- Right half of the cover round a gripper's motor and electronics; a mirrored left half meets it at X 0.
- Datum: gripper axis, rear face Z 0, cable side +Y.
- Base plate: its edge has a 28.8 mm radius, flats at X ±23 and crowned faces at Y ±25.9. Under the cable cap it bulges to Y 30.8, over a width of 30 mm. Each flat has a recess in its middle, 8.5 mm wide and 1 mm deep. On the cable side a 1 mm rim stands from Z 3 to 4. M2 threads face -Y at X 14, Z 6.8 and 12.7. A lug at -Y is 16.4 mm wide and reaches Z 7.
- Front: a soft ring, 27.1 mm bore radius, from Z 47.7 to 50.5; 60 mm outside.
- Motor: 42 mm square, corners on a 52 mm circle. The cover must pass over it from the front.
- A cable cap on the +Y side needs an opening 18 mm wide to Z 19, and an edge for its 6 mm hook at Z 23.4.
- Handling loads only; indoors; 1,000 a year.

A one-piece cover would be narrower at both ends than in the middle and trap its mould core, so the housing is split along the axis. This half is moulded in PC-ABS with a 1.6 mm wall.

A tongue in the inner half of the wall reaches 1.2 mm past the seam and keeps the halves flush. A small pocket in the seam below it clears the gate stub of the left half.

At the cable side a lip stands inside the base's rim. Two M2 screws hold the opposite side, on flat seats that partly sink their heads. The notch round the lug has 0.15 mm of play.

The front collar enters the soft ring. Its inner radius of 26.2 mm just passes the motor's 26 mm corners. A shallow scoop on the side gives the thumb a hold when the gripper is fitted to the arm.

CAD program (CadQuery, mm):

```python
"""Shell right. In the comments, up is +Y, the cable side."""

import math
import cadquery as cq

LEAD_IN = 0.3
BODY_R = 30
WALL = 1.6
SEAM = 0.1
SHUT_OFF = 3
HEAD_Z = 48.3
HOOK_Z = 49.2
RING_T = 0.6
RING_BORE_R = 27.2
END_PLAY = 0.3
RING_Z = HEAD_Z - RING_T
SHELL_TOP = RING_Z - END_PLAY
TAIL_R, SIDE_X, CROWN_Y, CROWN_R, SHOULDER_Z, SHOULDER_ANGLE = 28.8, 23, 25.9, 96, 25, 11.3
BLEND, CROWN_BLEND, SHOULDER_BLEND = 3, 8, 12
BULGE = ((22.4, 6.2), (27.7, 22), (30.1, 41))  # radius, Z
SCOOP, SCOOP_AXIS_X = ((26.6, 11.5), (26.1, 30), (30.8, 46.3)), 190  # X, Z
WINDOW_HALF, WINDOW_TOP, TAB_W, LIP_END = 9, 19, 6, (20.2, 17.5)
HUMP_HALF = 15
HUMP_CENTRE_Z = 6
HUMP_FOOT_R = 17.5
SHELL_SCREW_X, SHELL_SCREW_Z, SHELL_SCREW_Y, SHELL_SEAT_D = 14, (6.8, 12.7), -24.4, 4.4
LAP_W, LAP_Z = 1.2, (17, 26, 45)  # start below, start above, end
GATE_W = 3
GATE_ROOM = 0.7
SHELL_GATE_Z = {1: 20, -1: 14}  # right, left
BASE_T = 4
FLOOR_T, RIM_W, LIP_PLAY = 3, 1, 0.15
RECESS_W = 8.5
BOSS_TOP = 7
LUG_W = 16.4


def tan(degrees):
    return math.tan(math.radians(degrees))


def turned(*profile):
    """A body of revolution about Z from (radius, Z) corners."""
    return cq.Workplane("XZ").polyline(profile).close().revolve(360, (0, 0, 0), (0, 1, 0))


def prism(y, half, *corners):
    """A polygon of (X, Z) corners at a given Y, extruded to both sides."""
    return cq.Workplane("XZ", origin=(0, y, 0)).polyline(corners).close().extrude(half, both=True)


def crown(inset):
    """Outline of all that lies above the crowned top of the rear shells."""
    end_y = CROWN_Y - CROWN_R + math.sqrt((CROWN_R - inset) ** 2 - 32**2)
    return (
        cq.Workplane()
        .moveTo(-32, end_y)
        .threePointArc((0, CROWN_Y - inset), (32, end_y))
        .lineTo(32, CROWN_Y + 12)
        .lineTo(-32, CROWN_Y + 12)
        .close()
        .val()
    )


def rear_body(inset):
    """Round at the joint ring, flattened toward the base, with a bulge and a thumb scoop on each side."""
    radius = lambda z: TAIL_R + (BODY_R - TAIL_R) * (z - BASE_T) / (SHELL_TOP - BASE_T) - inset
    z0, z1 = BASE_T - inset, SHELL_TOP + inset

    outline = crown(inset)
    lower = cq.Solid.extrudeLinear(outline, [], cq.Vector(0, 0, SHOULDER_Z))
    upper = cq.Solid.extrudeLinear(
        outline.moved(cq.Location(cq.Vector(0, 0, SHOULDER_Z))), [], cq.Vector(0, 28 * tan(SHOULDER_ANGLE), 28)
    )
    top = cq.Workplane(obj=lower).union(cq.Workplane(obj=upper))

    bulge = [(r - inset, z) for r, z in BULGE]
    side = (
        cq.Workplane("YZ")
        .moveTo(*bulge[0])
        .threePointArc(bulge[1], bulge[2])
        .lineTo(34, BULGE[2][1])
        .lineTo(34, 0)
        .lineTo(BULGE[0][0] - inset, 0)
        .close()
        .revolve(360, (0, 0, 0), (0, 1, 0))
        .intersect(cq.Workplane().box(20, 80, 100).translate((SIDE_X - inset + 10, 0, 0)))
    )

    dish = [(SCOOP_AXIS_X - x + inset, z) for x, z in SCOOP]
    scoop = (
        cq.Workplane("XZ")
        .moveTo(*dish[0])
        .threePointArc(dish[1], dish[2])
        .lineTo(SCOOP_AXIS_X - 36, SCOOP[2][1])
        .lineTo(SCOOP_AXIS_X - 36, SCOOP[0][1])
        .close()
        .revolve(360, (0, 0, 0), (0, 1, 0))
        .translate((-SCOOP_AXIS_X, 0, 0))
    )

    body = turned((0, z0), (radius(z0), z0), (radius(z1), z1), (0, z1)).rotate((0, 0, 0), (0, 0, 1), 90)
    for tool in (top, side, scoop):
        body = body.cut(tool).cut(tool.rotate((0, 0, 0), (0, 0, 1), 180))

    if not inset:
        def on_crown_side(edge):
            p = edge.positionAt(0.5)
            return abs(p.y) > SIDE_X and abs(p.x) > 1 and z0 + 0.1 < p.z < z1 - 0.1

        body = (
            body.edges()
            .filter(lambda e: e.geomType() == "CIRCLE" and abs(e.positionAt(0.5).z - SHOULDER_Z) < 0.1)
            .fillet(SHOULDER_BLEND)
        )
        body = body.edges().filter(on_crown_side).fillet(CROWN_BLEND)
        body = body.edges().filter(lambda e: e.geomType() == "HYPERBOLA").fillet(BLEND)
    return body


def rim_lip():
    """The lip by which a rear cover stands inside the base plate's rim."""
    bottom = FLOOR_T + SEAM
    return (
        cq.Workplane(origin=(0, 0, bottom))
        .circle(TAIL_R - RIM_W - LIP_PLAY)
        .circle(TAIL_R - RIM_W - 1.3)
        .extrude(BASE_T + 1.2 - bottom)
        .intersect(
            cq.Workplane().box(20, 20, 20, centered=(False, False, True)).translate((HUMP_HALF, LIP_END[1], 0))
        )
        .cut(cq.Workplane().box(20, 40, BASE_T, centered=False).translate((LIP_END[0], 0, 0)))
    )


def shell_windows():
    """The window under the cable cap, and the notch round the base plate's lug."""
    eaves = WINDOW_TOP - WINDOW_HALF * tan(SHUT_OFF)
    tab = (
        cq.Workplane("XZ", origin=(0, 20, HUMP_CENTRE_Z))
        .circle(HUMP_FOOT_R - SEAM)
        .extrude(-15)
        .intersect(cq.Workplane().box(TAB_W + 0.2, 80, 60))
    )
    window = (
        cq.Workplane("XZ", origin=(0, 20, 0))
        .polyline([(-WINDOW_HALF, 0), (WINDOW_HALF, 0), (WINDOW_HALF, eaves), (0, WINDOW_TOP), (-WINDOW_HALF, eaves)])
        .close()
        .extrude(-15)
        .union(tab)
    )
    half, top = LUG_W / 2 + LIP_PLAY, BOSS_TOP + LIP_PLAY
    return [window, prism(-25, 5, (-half, 0), (half, 0), (half, top), (0, top + 0.15), (-half, top))]


def shell_screw_seats():
    """Clearance hole and flat seat of the two screws under the right shell."""
    seat = turned((0, -2.2), (1.1, -2.2), (1.15, 0), (SHELL_SEAT_D / 2, 0), (SHELL_SEAT_D / 2 + 0.1, 3), (0, 3))
    seat = seat.rotate((0, 0, 0), (1, 0, 0), 90)
    return [seat.translate((SHELL_SCREW_X, SHELL_SCREW_Y, z)) for z in SHELL_SCREW_Z]


def seam_lap():
    """The inner half of the wall along both seams: a tongue on the right shell."""
    *starts, end = LAP_Z
    lap = cq.Workplane()
    for side, start in zip((-1, 1), starts):
        lap = lap.union(
            cq.Workplane()
            .box(2 * LAP_W, 12, end - start, centered=(True, True, False))
            .translate((0, side * 26, start))
        )
    return lap.intersect(rear_body(WALL / 2 + SEAM / 2))


def gate_relief():
    """A pocket in the inner half of the lower seam, which clears the stub of the other shell's gate."""
    return (
        cq.Workplane()
        .box(2 * GATE_ROOM, 12, GATE_W + 1)
        .translate((0, -CROWN_Y, SHELL_GATE_Z[-1]))
        .intersect(rear_body(WALL / 2 - SEAM / 2))
    )


half = cq.Workplane().box(40, 80, 120, centered=(False, True, True)).union(seam_lap()).cut(gate_relief())

# collar inside the joint ring
collar = turned(
    (RING_BORE_R - 1, SHELL_TOP - 1.2),
    (BODY_R - 0.8, SHELL_TOP - 1.4),
    (BODY_R - 0.8, SHELL_TOP),
    (RING_BORE_R, SHELL_TOP),
    (RING_BORE_R, HOOK_Z - 0.6),
    (RING_BORE_R - LEAD_IN, HOOK_Z - 0.3),
    (RING_BORE_R - 1, HOOK_Z - 0.4),
)

shell = rear_body(0).cut(rear_body(WALL)).union(rim_lip()).union(collar).intersect(half)
for tool in shell_windows() + shell_screw_seats():
    shell = shell.cut(tool)

# run-out of the base plate's edge recess
shell = shell.cut(
    prism(0, RECESS_W / 2 - 0.5, (SIDE_X - 0.7, BASE_T), (SIDE_X + 0.7, BASE_T), (SIDE_X + 0.7, BASE_T + 3))
)

result = shell
```
